At the tip of a robot's welding torch, this part leads shielding gas round the wire. It wears and is changed by hand. Sizes run forward from the shoulder that it screws up to.

- Seat: shoulder 21 across, then a male M18 × 1 thread that ends at 18.
- Inside it: an insulator 16.5 across to 20, a live collar 14 across to 25, gas holes at 30, and a live stem 11 across to 57.
- Contact tip: 8 across from 57, narrowing to 5 over its last 10 mm, end at 91.
- The mouth must lie 5 to 10 mm behind the tip's end, so that the wire reaches into corners.
- No contact with live parts.
- Gas: 15 l/min, in an even stream.
- Arc heat and spatter, at 350 A and 60% duty.
- 1,000 a year for new machines, and spares.

Heat and spatter rule here. Copper carries the arc's heat back from the mouth, and chrome plating gives spatter little to hold on to. The nozzle is turned from thick tube, 21 outside like its seat.

It is 84 long, so the tip's end stands 7 mm out. The last 20 mm taper from 21 to 17 for access to corners, and still leave 1.5 mm of wall at the mouth.

Inside, the bore is 17 behind the mouth, which keeps 1.5 mm round the live collar. For the last 22 mm it narrows to 14. Round the tip, which has narrowed to 7.1 mm at the mouth, that leaves 114 mm², and 15 l/min leaves at about 2.2 m/s. The narrow length lets the stream settle after the gas holes.

The M18 × 1 thread runs from 3 to 21, deeper than the seat's, so the nozzle always closes on the shoulder.

The part in FreeCAD (millimetres):

```python
"""Gas nozzle."""

import FreeCAD as App
import Part
from FreeCAD import Vector

NOZZLE, NOZZLE_LENGTH = 21, 84
NOZZLE_THREAD = (18, 18)
FINE_PITCH = 1
RUN_OUT = 3
NOZZLE_TAPPED = NOZZLE_THREAD[1] + RUN_OUT
NOZZLE_PROFILE = [(NOZZLE_THREAD[0] + 0.5, 0), (NOZZLE, 0), (NOZZLE, NOZZLE_LENGTH - 20), (17, NOZZLE_LENGTH), (14, NOZZLE_LENGTH), (14, NOZZLE_LENGTH - 22), (NOZZLE_THREAD[0] - FINE_PITCH, NOZZLE_LENGTH - 22),
                  (NOZZLE_THREAD[0] - FINE_PITCH, NOZZLE_TAPPED), (NOZZLE_THREAD[0], NOZZLE_TAPPED), (NOZZLE_THREAD[0], RUN_OUT), (NOZZLE_THREAD[0] + 0.5, RUN_OUT)]


def half_section(profile):
    points = [Vector(d / 2, 0, z) for d, z in profile]
    return Part.Face(Part.makePolygon(points + points[:1]))


def spin(profile):
    """Revolves corners (diameter, height) about the z axis."""
    return half_section(profile).revolve(Vector(0, 0, 0), Vector(0, 0, 1), 360)


nozzle = spin(NOZZLE_PROFILE)

result = nozzle
Part.show(result)
```
